Four spacers carry a 5 kW flat-twin engine ahead of its mount plate on a target drone.

- The engine's rear face has M6 threads on a pattern of 78 × 42 mm.
- The mount plate is 4 mm aluminium, and its holes may suit the post. Its front face is 34.8 mm behind the engine's; a throttle servo sits in the gap.
- An M6 bolt from behind passes plate and post and is tightened to about 9 kN.
- The posts must keep their places on the plate while the engine is set on them.
- The engine gives up to 7 N m and shakes at up to 133 Hz. Mufflers nearby make it hot.
- Quantity: 600 a year.

The post works in compression, and its end faces decide how square the engine stands. Turning from 6061-T6 bar makes bore, shoulder and spigot in one set-up; a second faces the other end to length. Nylon would creep under 9 kN in the heat, and the bolts would slacken.

The body is 16 mm across and 34.8 mm long, with a 6.6 mm bore. A spigot of 8.8 mm enters a 9 mm hole in the plate, so the post keeps its place within 0.1 mm to each side while the engine is set on it. It is 3 mm long in a 4 mm plate, so it never reaches the washer behind, and the bolt clamps the plate itself.

The shoulder is the post's smallest bearing face. Between its chamfer and the plate's hole it has a ring of 15 by 9 mm, or 113 mm², and bears 80 MPa. That is well below the alloy's yield.

CAD program (build123d, mm):

```python
"""Engine post."""

from build123d import *

NOSE_X = 245
BACK_PLATE_X = (194, 206)
MOUNT_PLATE_T = 4
POST_D = 16
POST_SPIGOT = (8.8, 3)
FIREWALL_X = NOSE_X - 0.2  # rear face of the mount plate
MOUNT_X = FIREWALL_X - MOUNT_PLATE_T
POST_L = MOUNT_X - BACK_PLATE_X[1]


def post_profile():
    """Its spigot sits in the mount plate."""
    r, bore, spigot, top = POST_D / 2, 3.3, POST_SPIGOT[0] / 2, POST_L + POST_SPIGOT[1]
    return [(bore, 0), (r - 0.5, 0), (r, 0.5), (r, POST_L - 0.5), (r - 0.5, POST_L), (spigot, POST_L), (spigot, top - 0.4), (spigot - 0.4, top), (bore, top)]


profile = post_profile()

with BuildPart() as turned:
    with BuildSketch(Plane.XZ):
        Polygon(*profile, align=None)
    revolve(axis=Axis.Z)

result = turned.part
```
